- Side wall of a router's carriage housing, inner face at y 114.
- Datum: x rearward from the front plate's back, z from the bridge's underside.
- Front plate: x -16 to 0, z -186 to 252; M5 threads at x -8, z 190 and 235.
- Cross bars, M5: x 20, 141, 174 at z 236.5; x 304.5 at z 42, 123, 208.
- Outside, a drilling head's bracket (x -124 to 6, z -190 to 114) is clamped through the wall to the front plate: M6 at x -8, z -158, -100, -40, 42, 96. It must sit flat.
- Chain bracket: M4 threads at x 187 and 219, z 164. Six lines enter at x 203, z 206.
- Drill lines leave at x 48, z 150.
- Mist tank, outside: M4 at x 116 and 184, its ports, 11 across, through the wall at x 138 and 162, all z 122.
- Inside: valve, M3 at x 105, z 144 and 216; board standoffs, 4.2 shanks, at x 225 and 285, z 73 and 163.
- 150 a year.

The awkward neighbour is the drilling head's bracket. Its upper part is clamped over this wall, and its lower part would hang over nothing and tilt. So the wall has a tongue, 15 wide, that runs down the front plate's edge to z -186. The bracket then sits on one thickness along all but its last 4 mm.

I cut the wall from 4 mm 5052. That gives an M4 thread more than five turns, so the chain bracket, tank and valve screw straight in without nuts. The four standoffs are pressed into 4.2 mm holes. The one at x 225, z 163 has only 2 mm of metal between it and the chain bracket's thread at x 219, and pressing it in would squeeze a thread that was already there. So the model leaves that M4 hole out, and with it the laser's file. The hole is spotted through the chain bracket, drilled 3.3 and tapped once the standoff is in.

The lines from the chain come in through a 50 x 26 window, and those of the drill leave by a 42 x 24 slot, wide enough for a lined edge. The two holes for the tank's 11 mm ports are 12.5, which leaves 0.75 all round; they take no grommets.

The top edge is a shallow arc that falls toward the rear. It costs nothing extra on the laser. Exposed edges are broken before the powder coat.

The model, in build123d:

```python
"""Far carriage side."""

from typing import NamedTuple
from build123d import *

CUT = Mode.SUBTRACT
BASED = (Align.CENTER, Align.CENTER, Align.MIN)
BOTH = (-1, 1)
CAP = "ISO4762"
BUTTON = "ISO7380"
SUNK = "ISO10642"
PITCH = {3: 0.5, 4: 0.7, 5: 0.8, 6: 1, 8: 1.25, 10: 1.5, 20: 2.5}
CLEARANCE = {3: 3.4, 4: 4.5, 5: 5.5, 6: 6.6, 8: 9, 10: 11}
COUNTERBORE = {4: 7.5, 5: 9.5, 6: 11, 8: 14}
TURNED_TO = {"+x": (0, 90, 0), "-x": (0, -90, 0), "+y": (-90, 0, 0), "-y": (90, 0, 0), "+z": (0, 0, 0), "-z": (180, 0, 0)}


def facing(axis, points):
    """A place at each point, with its z along that axis."""
    return [Location(p, TURNED_TO[axis]) for p in points]


def within(datums, places):
    return [datum * place for datum in datums for place in places]


def spaced(count, pitch, middle=0):
    return [middle + (k - (count - 1) / 2) * pitch for k in range(count)]


class Bolts(NamedTuple):
    """A set of like screws: each place is under a head, and grip is the length that passes free."""
    kind: str
    d: int
    length: float
    grip: float
    places: list

    def seen_from(self, datum):
        return self._replace(places=within([datum.inverse()], self.places))

    def laid_on(self, *datums):
        return self._replace(places=within(datums, self.places))

    def behind(self, t):
        """The places of their nuts, on the back of a wall of that thickness."""
        return [place * Pos(0, 0, -self.grip - t) * Rot(180, 0, 0) for place in self.places]


def bolts(kind, d, length, grip, axis, points):
    return Bolts(kind, d, length, grip, facing(axis, points))


DECK_Z = 850
GANTRY_X = 906
CARRIAGE_Y = -533


class Guide(NamedTuple):
    rail_w: float
    rail_h: float
    width: float
    length: float
    height: float
    gap: float
    across: float
    along: float
    rail_thread: int
    block_thread: int
    seat: float
    depth: float
    hole: float


HG20 = Guide(20, 17.5, 44, 78, 30, 4.6, 32, 36, 5, 5, 9, 6, 6)
BOARD_T = 18
SKIN_T = 14
WORK_Z = DECK_Z + 2 * BOARD_T + SKIN_T
PCB_T, STANDOFF_L, STANDOFF_D, PCB_INSET = 1.6, 10, 4.2, 5
CARRIAGE_PCB = (70, 100)


def pcb_bolts(size):
    return bolts(CAP, 3, 6, PCB_T, "+z", [(i * (size[0] / 2 - PCB_INSET), j * (size[1] / 2 - PCB_INSET), PCB_T) for i in BOTH for j in BOTH])


def standoffs(size):
    return [place * Pos(0, 0, -PCB_T - STANDOFF_L) for place in pcb_bolts(size).places]


CLEAR_HEIGHT = 150
UP_W = 200
UP_TOP = WORK_Z + CLEAR_HEIGHT - DECK_Z
SMALL_HOLE = 12.5
BEAM_AT = Pos(GANTRY_X - UP_W / 2, 0, DECK_Z + UP_TOP)
LAND = 155
TOP_PAD = 166
PLATE_W = 228
LANE_X = 173
BRIDGE_Z = TOP_PAD + HG20.height
PLATE_T = 16
PLATE_Z = (-186, 252)
SIDE_T, TIE, HOOD_T, HOOD_Z, HOOD_X = 4, 16, 1.5, 246, 314
SIDE_Y = PLATE_W / 2 + SIDE_T
TOP_TIES, REAR_TIES = [(x, HOOD_Z - HOOD_T - TIE / 2) for x in (20, 141, 174)], [(HOOD_X - HOOD_T - TIE / 2, z) for z in (42, 123, 208)]
TIES = [Pos(x, 0, z) for x, z in TOP_TIES] + [Pos(x, 0, z) * Rot(0, 90, 0) for x, z in REAR_TIES]
TIE_END_BOLTS = {s: bolts(BUTTON, 5, 16, SIDE_T, axis, [(0, s * SIDE_Y, 0)]) for s, axis in zip(BOTH, ("-y", "+y"))}
SIDE_BOLTS = {s: bolts(BUTTON, 5, 16, SIDE_T, axis, [(-PLATE_T / 2, s * SIDE_Y, z) for z in zs]) for s, axis, zs in ((-1, "-y", (42, 131, 235)), (1, "+y", (190, 235)))}
MIST_VALVE_BOLTS = bolts(CAP, 3, 8, 4, "+z", [(0, s * 36, 4) for s in BOTH])
DRILL_PORT, DRILL_PORT_AT = (42, 24), Location((48, SIDE_Y, 150), TURNED_TO["+y"])
TANK_AT, TANK_PORTS = Pos(150, SIDE_Y, 122), facing("+y", [(x, 0, 0) for x in spaced(2, 24)])
TANK_BOLTS = bolts(BUTTON, 4, 8, 4, "+y", [(s * 34, 4, 0) for s in BOTH])
AIR_VALVE_AT, AIR_VALVE_BOLTS = Location((105, PLATE_W / 2, 180), TURNED_TO["-y"]), MIST_VALVE_BOLTS
CARRIAGE_PCB_AT = Location(Plane((255, SIDE_Y - STANDOFF_L, 118), (1, 0, 0), (0, -1, 0)))
DRILL_Z = (24, 114)
DRILL_BRACKET_BOLTS = bolts(CAP, 6, 30, 17, "+y", [(-PLATE_T / 2, PLATE_W / 2 + 17, z) for z in (-158, -100, -40, 42, 96)])


class Chain(NamedTuple):
    """A chain leaves its datum along x, bends up and back, and ends at (reach + way x the axis' position, rise)."""
    name: str
    datum: Location
    links: int
    pitch: float
    height: float
    width: float
    wall: float
    bend: float
    reach: float
    way: int
    rise: float


ANCHOR_L = 65
CHAIN_BRACKET_T = 5
Y_CHAIN = Chain("Y", BEAM_AT * Pos(LANE_X, 150, LAND + 14) * Rot(0, 0, 90), 28, 56, 28, 50, 5, 33, CARRIAGE_Y + SIDE_Y + ANCHOR_L + 12 - 150, 1, 233)
Y_BRACKET_X, Y_BRACKET_Z = HG20.height + LANE_X, LAND + Y_CHAIN.rise - BRIDGE_Z
Y_BRACKET_BOLTS = bolts(BUTTON, 4, 10, CHAIN_BRACKET_T, "+y", [(Y_BRACKET_X + s * 16, SIDE_Y + CHAIN_BRACKET_T, Y_BRACKET_Z - 28) for s in BOTH])


def block(x, y, z, mode=Mode.ADD):
    """A box between two values on each axis."""
    with Locations((sum(x) / 2, sum(y) / 2, sum(z) / 2)):
        Box(abs(x[1] - x[0]), abs(y[1] - y[0]), abs(z[1] - z[0]), mode=mode)


def rounds(places, d, start, end, mode=Mode.ADD):
    """A cylinder at each place, between two values of its z."""
    with Locations(*[place * Pos(0, 0, min(start, end)) for place in places]):
        Cylinder(d / 2, abs(end - start), align=BASED, mode=mode)


def holes(places, d, start, end):
    rounds(places, d, start, end, CUT)


def lead_in(places, d, z, size=0.5):
    """The chamfer at the mouth of a bore that opens toward +z."""
    with Locations(*[place * Pos(0, 0, z - size) for place in places]):
        Cone(d / 2, d / 2 + size, size, align=BASED, mode=CUT)


def clear(screws, sunk=0):
    """Clearance holes, counterbored where the heads lie that far under the face."""
    holes(screws.places, CLEARANCE[screws.d], -screws.grip, 0)
    if sunk:
        holes(screws.places, COUNTERBORE[screws.d], 0, sunk)
    if screws.kind == SUNK:
        lead_in(screws.places, CLEARANCE[screws.d], 0, (2.24 * screws.d + 0.2 - CLEARANCE[screws.d]) / 2)


def thread_end(screws):
    return screws.length + 2 * PITCH[screws.d]


def tap(screws, through=0):
    """Tapped holes: through a wall of that thickness, or blind, with the tap drill's room under the thread."""
    if not through:
        holes(screws.places, screws.d - PITCH[screws.d], -thread_end(screws) - 2 * PITCH[screws.d], -screws.grip)
    holes(screws.places, screws.d, -screws.grip - through if through else -thread_end(screws), -screws.grip)


def slot(length, width, turn=0):
    with BuildSketch(mode=Mode.PRIVATE) as sketch:
        SlotOverall(length, width, rotation=turn)
    return sketch.sketch


def outline(points, radius=0):
    """A closed outline with its corners rounded where a radius is given; a third figure gives a corner its own radius."""
    with BuildSketch(mode=Mode.PRIVATE) as sketch:
        Polygon(*[p[:2] for p in points], align=None)
        for p in points:
            if r := p[2] if len(p) > 2 else radius:
                fillet(sketch.vertices().sort_by_distance((p[0], p[1], 0))[0], r)
    return sketch.sketch


def rectangle(u, v, radius=0):
    return outline([(u[0], v[0]), (u[1], v[0]), (u[1], v[1]), (u[0], v[1])], radius)


def across(axis, sketch, start, end, mode=Mode.ADD):
    """Extrudes a sketch between two values of an axis. Across x it is drawn in (y, z), across y in (x, z)."""
    plane = {"x": Plane.YZ.offset(min(start, end)), "y": Plane.XZ.offset(-max(start, end)), "z": Plane.XY.offset(min(start, end))}[axis]
    extrude(plane * sketch, abs(end - start), dir=plane.z_dir, mode=mode)


def span(size, middle=0):
    return (middle - size / 2, middle + size / 2)


def carriage_side():
    with BuildSketch(mode=Mode.PRIVATE) as sketch:
        with BuildLine():
            roof = ThreePointArc((-PLATE_T, PLATE_Z[1]), (135, 253), (320, 229))
            Polyline(roof @ 1, (316, 29), (-PLATE_T, 15), roof @ 0)
        make_face()
        fillet(sketch.vertices().sort_by(Axis.X)[-2:], 6)
    return sketch.sketch


with BuildPart() as side:
    across("y", carriage_side(), PLATE_W / 2, SIDE_Y)
    block((-PLATE_T, -1), (PLATE_W / 2, SIDE_Y), (PLATE_Z[0], DRILL_Z[0]))  # a tongue under the drill bracket
    across("y", rectangle(span(50, Y_BRACKET_X), span(26, Y_BRACKET_Z + Y_CHAIN.height / 2), 5), PLATE_W / 2, SIDE_Y, CUT)
    extrude(Plane(DRILL_PORT_AT) * slot(*DRILL_PORT), -SIDE_T, mode=CUT)  # air and power to the drilling head
    holes(within([TANK_AT], TANK_PORTS), SMALL_HOLE, -SIDE_T, 0)
    for screws in (SIDE_BOLTS[1], TIE_END_BOLTS[1].laid_on(*TIES), DRILL_BRACKET_BOLTS):
        clear(screws)
    # The chain bracket's M4 at x 219 is left out here: it is drilled 3.3 and tapped once the standoff beside it is pressed in
    first_bracket_bolt = Y_BRACKET_BOLTS._replace(places=Y_BRACKET_BOLTS.places[:1])
    for screws in (first_bracket_bolt, AIR_VALVE_BOLTS.laid_on(AIR_VALVE_AT), TANK_BOLTS.laid_on(TANK_AT)):
        tap(screws, SIDE_T)
    holes(within([CARRIAGE_PCB_AT], standoffs(CARRIAGE_PCB)), STANDOFF_D, 0, SIDE_T)

result = side.part
```
